A firefighting robot keeps hand tools in a locker inside each track wing. The locker needs a removable lid.

Datum: the middle of the opening, on the wing's sloping outer face.
- The opening is 52 x 352 mm with corners of 8 mm, in 2 mm sheet.
- Four M4 nuts sit in the wing at 22 mm to each side and 188 mm to each end.
- A flat seal of solid chloroprene rubber, 70 x 394 x 5 mm, lies round the opening and works at a thickness of 4.2 mm.
- The flat face is 75 mm wide. Toward one end the wing stops 203 mm from the datum.
- The lid keeps out rain and spray, not standing water. It takes knocks and a leaning hand.
- Crews open it in gloves, so no edge may cut.
- Needed: 120 a year.

The lid has to cover the seal and stay on the flat face, which leaves little choice in its outline: 72 x 396 mm with 5 mm corners, 1 mm beyond the seal all round. It is laser cut from 5052 sheet, which stands weather under paint and needs no folding here.

Four 4.5 mm holes meet the nuts. They lie beyond the ends of the opening, so its full width stays free for tools. That leaves 376 mm between screws along each side, and the seal pushes the sheet up there. Squeezed by 0.8 mm, the two 9 mm strips of solid rubber, at some 3 MPa, push with 0.16 x 3 x 18 = 8.6 N per mm of length, and a 3 mm sheet, held at its ends alone, bows by those 0.8 mm under 0.035 N/mm. It would stand off its seal along the middle of the long sides and let spray in. I take 8 mm, which is (8/3)³ = 19 times as stiff and bows as far under 0.66 N/mm. That is still far too little for solid rubber, so I ask the seal's designer for soft closed-cell foam of the same size, which takes at most 35 kPa to squeeze by a quarter, with a 10 mm hole round each screw. Foam that soft does not stop the screws, so each clamps through a metal spacer ring, 10 mm across and 4.2 mm high, in that hole. The screws are M4 x 20: lid and ring take 12.2 mm, and the other 7.8 mm pass right through the nuts, which end 4 mm under the wing's face. That foam pushes with 0.4 N/mm and bows the 8 mm lid by at most 0.5 mm, which leaves 0.3 mm of squeeze in the middle: enough against spray, not for immersion. The edges are broken on both faces after cutting, for the crews' hands.

The model, in CadQuery:

```python
"""Wing hatch. x runs across the opening and y along it; z = 0 is the lid's underside, 4.2 mm above the datum."""

import cadquery as cq

BOTH = (-1, 1)
CLEAR = {3: 3.4, 4: 4.5, 5: 5.5, 6: 6.6, 8: 9, 10: 11, 12: 13, 16: 18}


def grid(x, y, about=(0, 0)):
    return [(about[0] + i * x, about[1] + j * y) for i in BOTH for j in BOTH]


HATCH_L = 396
HATCH_W = 72
HATCH_SCREWS = grid(HATCH_W / 2 - 14, HATCH_L / 2 - 10)
HATCH_T = 8  # stiff enough to hold a foam seal between screws at its ends alone


hatch = (
    cq.Workplane("XY")
    .box(HATCH_W, HATCH_L, HATCH_T, centered=(True, True, False))
    .edges("|Z")
    .fillet(5)
    .faces(">Z")
    .workplane(origin=(0, 0, HATCH_T))
    .pushPoints(HATCH_SCREWS)
    .hole(CLEAR[4])
)

result = hatch
```
